Two parallel rods link the thumb-driven yoke of a pipette to the sleeve that pushes off the tip, which makes 100,000 rods a year. Heights from the floor of the sleeve's socket, on which the rod pushes, are: socket bore 2.06 mm wide up to 5.2 mm; a sprung finger whose nose, between 8.9 and 9.8 mm, comes within 0.8 mm of the rod's axis and must hold the sleeve yet let it be pulled off both rods by hand with about 17 N; a 2.2 mm guide hole in the frame from 64 to 66 mm; a spring with 2.4 mm inside diameter up to 93 mm; and the yoke's 1.98 mm bore from 93 to 98 mm. The rods move 5 mm and share a rough 40 N push that acts 17.5 mm in front of them, and their lower ends are wiped with 70% ethanol when the sleeve is off.

Bending sets the diameter. Each rod takes half of 40 × 17.5 = 700 N·mm, and at 2 mm diameter that is 350/0.785 mm³ = 446 MPa. Drawn stainless wire yields at about 500 MPa, so it holds with little to spare; a 1.8 mm rod would see 611 MPa and stay bent. A thicker one would soon fill the 2.2 mm guide hole.

Stainless also stands the ethanol on the exposed end. The rod is cut to 98 mm and pointed on a header, with no metal to turn away.

The point narrows to 1.6 mm over 0.8 mm. That matches the finger's resting position, so the rod slips past the nose and pushes it aside.

A rolled groove, 1.6 mm across and 0.95 mm wide, starts 8.9 mm from the end. The finger drops 0.2 mm into it, enough to hold the sleeve but shallow enough to pull free.

The top end is knurled and pressed into the yoke's 1.98 mm bore. The model leaves the knurl out and shows this end plain, 2 mm across, so the drawing must call for it.

The model, in build123d:

```python
"""Ejector rod."""

from build123d import *

EJECTOR_D = 2
EJECTOR_L = 98
EJECTOR_Z = -11
CATCH_Z = -2.1
CATCH_D = 1.6
CATCH_W = 0.95
ROD_POINT = 0.8


def spin(points, mode=Mode.ADD):
    """Revolves a profile of (radius, height) about Z."""
    with BuildSketch(Plane.XZ) as profile:
        with BuildLine():
            Polyline(*points, close=True)
        make_face()
    return revolve(profile.sketch, Axis.Z, mode=mode)


r, catch = EJECTOR_D / 2, CATCH_Z - EJECTOR_Z
with BuildPart() as rod:
    spin([(0, 0), (CATCH_D / 2, 0), (r, ROD_POINT), (r, catch), (CATCH_D / 2, catch), (CATCH_D / 2, catch + CATCH_W), (r, catch + CATCH_W), (r, EJECTOR_L), (0, EJECTOR_L)])

result = rod.part
```
